Six air lines run from a robot's hoses to its tool through a block on the side of the changer's wrist half. Zero is where the body's side meets its front face, at mid height: x outward, y up.

The body has M4 threads 5.5 mm behind the front at y ±23 and ±69. Sleeves 8 mm across stand 3.2 mm out at ±23. Hose fittings occupy the same side from 38 mm behind the front.

The tool half stops 0.2 mm in front, with 10 mm ports at (21, ±12), (16, ±34.5) and (21, ±60). Our rubber seals go between: 10 mm bore, 20 mm body, and a 21.6 mm foot 1.3 mm high, seated 2.5 mm deep. Air at up to 10 bar acts on 12.5 mm of each.

The hoses are G1/4 and leave outward; keep within x = 70. -35 to 80 °C, 300 a year.

Each line needs one right-angle turn. A 10 mm hole from the front meets the drilled end of a G1/4 port from the outer side, so no hole has to be plugged. The block is milled and cross drilled from aluminium 6061-T6, then anodised.

The ports lie 21 mm behind the front, which leaves 4.4 mm of metal behind their threads. The block ends at 32 mm, 6 mm short of the hose fittings.

Each seal seat is undercut to 21.6 mm at its floor, so the seal's foot snaps in and stays when the tool leaves. Between neighbouring undercuts at least 1.4 mm of metal remains.

Four M4 screws pass right through the 39 mm width, with their heads sunk 5.5 mm in the outer side. They cross below the seal seats and beside the air passages. The air pushes the block back with 6 x 123 mm² x 1.0 N/mm² = 740 N, and two sockets over the body's sleeves hold it in place.

The model, in FreeCAD:

```python
"""Master air block."""

from math import radians, tan
import FreeCAD as App
import Part
from FreeCAD import Vector

DOWN = Vector(0, 0, -1)
INWARD = Vector(-1, 0, 0)
OUTWARD = Vector(1, 0, 0)
SIDE_ROW = 5.5
SIDE_PITCH = 46
SIDE_Y = [(k - 1.5) * SIDE_PITCH for k in range(4)]
SLEEVE_SOCKET_D, SLEEVE_SOCKET_DEPTH = 8, 3.5
G14_D, G14_CORE, G14_DEPTH = 13.16, 11.8, 12.5
M4_CLEAR = 4.5
M4_HEAD_D = 8
SIDE_GRIP = 6.5
SEAL_FOOT, SEAL_FOOT_H = 0.8, 1.3  # a port seal's foot snaps into an undercut of its seat
AIR_W, AIR_H, AIR_T, AIR_ROW, AIR_SCREW_L = 39, 148, 32, 21, 40
AIR_PORTS = [Vector(x, s * y, 0) for s in (1, -1) for x, y in ((21, 12), (16, 34.5), (21, 60))]
AIR_BORE = 10
AIR_SEAT_D, AIR_SEAT_DEPTH = 20, 2.5
AIR_TAP_DRILLED = 25
AIR_HEAD_DEPTH = AIR_W + SIDE_GRIP - AIR_SCREW_L


def counterbore(d, depth, mouth, way):
    return Part.makeCylinder(d / 2, depth, mouth, way)


def drill(d, depth, mouth, way):
    tip = Part.makeCone(d / 2, 0, d / 2 * tan(radians(20)), mouth + way * depth, way)
    return counterbore(d, depth, mouth, way).fuse(tip)


def seal_seat(mouth):
    foot = Part.makeCylinder(AIR_SEAT_D / 2 + SEAL_FOOT, SEAL_FOOT_H, mouth + DOWN * AIR_SEAT_DEPTH)
    return counterbore(AIR_SEAT_D, AIR_SEAT_DEPTH, mouth, DOWN).fuse(foot)


block = Part.makeBox(AIR_W, AIR_H, AIR_T, Vector(0, -AIR_H / 2, -AIR_T))

for port in AIR_PORTS:
    block = block.cut(drill(AIR_BORE, AIR_ROW, port, DOWN))

for port in AIR_PORTS:
    outlet = Vector(AIR_W, port.y, -AIR_ROW)
    block = block.cut(counterbore(G14_D, G14_DEPTH, outlet, INWARD))
    block = block.cut(drill(G14_CORE, AIR_TAP_DRILLED, outlet, INWARD))

for y in SIDE_Y:
    screw = Vector(AIR_W, y, -SIDE_ROW)
    block = block.cut(counterbore(M4_HEAD_D, AIR_HEAD_DEPTH, screw, INWARD))
    block = block.cut(counterbore(M4_CLEAR, AIR_W, screw, INWARD))

for y in SIDE_Y[1:3]:
    socket = Vector(0, y, -SIDE_ROW)
    block = block.cut(counterbore(SLEEVE_SOCKET_D, SLEEVE_SOCKET_DEPTH, socket, OUTWARD))

for port in AIR_PORTS:
    block = block.cut(seal_seat(port))

result = block.removeSplitter()
Part.show(result)
```
